A hopping toy stands on wire legs, and each leg needs a foot. Eight per toy makes 400,000 a year.

The leg is a 1.0 mm spring wire with a 0.2 mm chamfer at its end. Taking the foot's mouth as the datum, the wire runs in straight towards a corner 8 mm deep. There it turns by 82° with a 3 mm radius, and it ends 4.6 mm past the corner. The foot is pushed on from the end and has to follow the bend.

It must grip smooth tables, leave no marks, and keep the wire's end from ever reaching a hand. Each hop presses with up to 3.7 N. A child may pull at it, and we want it to stay on at 90 N. No glue, please: it would add a step to every foot.

Without glue, the hold has to come from stretch and from the bend. The hole is 0.9 mm for a 1.0 mm wire, so the material is stretched by 11%, and it follows the wire round its 82° turn. Whether that reaches 90 N has to be tested.

A soft TPE does this and also grips the table. The boot is 3.9 mm across, which leaves a 1.5 mm wall round the hole. The toe ends in a half ball, with 3 mm of solid material beyond the wire's end, so the wire can't easily poke through.

The mouth has a small cone, 1.6 mm wide, to find the wire, and its outer edge is rounded by 0.6 mm.

At 400,000 a year it is injection moulded. The mould parts in the plane of the bend, and the soft boot is stripped off the bent core pin.

The part in CadQuery (millimetres):

```python
"""Boot."""

from math import cos, radians, sin, tan
import cadquery as cq

LEAD = 0.3
WIRE_D = 1
BOOT_D, BOOT_SHANK, BOOT_TOE, BOOT_ANGLE, BOOT_BEND, BOOT_EDGE = 3.9, 8, 5.7, 82, 3, 0.6
BOOT_BORE, WIRE_TOE = 0.9, 4.6  # the boot is stretched over the wire, which follows its bend and ends this far past the heel


def polar(r, angle):
    return r * cos(radians(angle)), r * sin(radians(angle))


def past_heel(length):
    x, z = polar(length, BOOT_ANGLE - 90)
    return x, z - BOOT_SHANK


def boot_line(toe=BOOT_TOE):
    """The boot's mid-line: its mouth is the origin, the wire comes down z, the toe points to +x."""
    setback = BOOT_BEND * tan(radians(BOOT_ANGLE / 2))
    return (
        cq.Workplane("XZ")
        .moveTo(0, 0)
        .lineTo(0, setback - BOOT_SHANK)
        .tangentArcPoint(past_heel(setback), relative=False)
        .lineTo(*past_heel(toe))
        .wire()
    )


def boot_hole():
    hole = cq.Workplane("XY").circle(BOOT_BORE / 2).sweep(boot_line(WIRE_TOE))
    lead = cq.Solid.makeCone(
        WIRE_D / 2 + LEAD, BOOT_BORE / 2, 2 * LEAD, cq.Vector(0, 0, 0), cq.Vector(0, 0, -1)
    )
    return hole.union(cq.Workplane(obj=lead))


toe_x, toe_z = past_heel(BOOT_TOE)
way_x, way_z = polar(1, BOOT_ANGLE - 90)
toe_plane = cq.Plane(origin=(toe_x, 0, toe_z), xDir=(0, 1, 0), normal=(way_x, 0, way_z))

boot = (
    cq.Workplane("XY")
    .circle(BOOT_D / 2)
    .sweep(boot_line())
    .faces(">Z")
    .edges()
    .fillet(BOOT_EDGE)
    .union(cq.Workplane(toe_plane).sphere(BOOT_D / 2, angle1=0, angle2=90))
    .cut(boot_hole())
)

result = boot
```
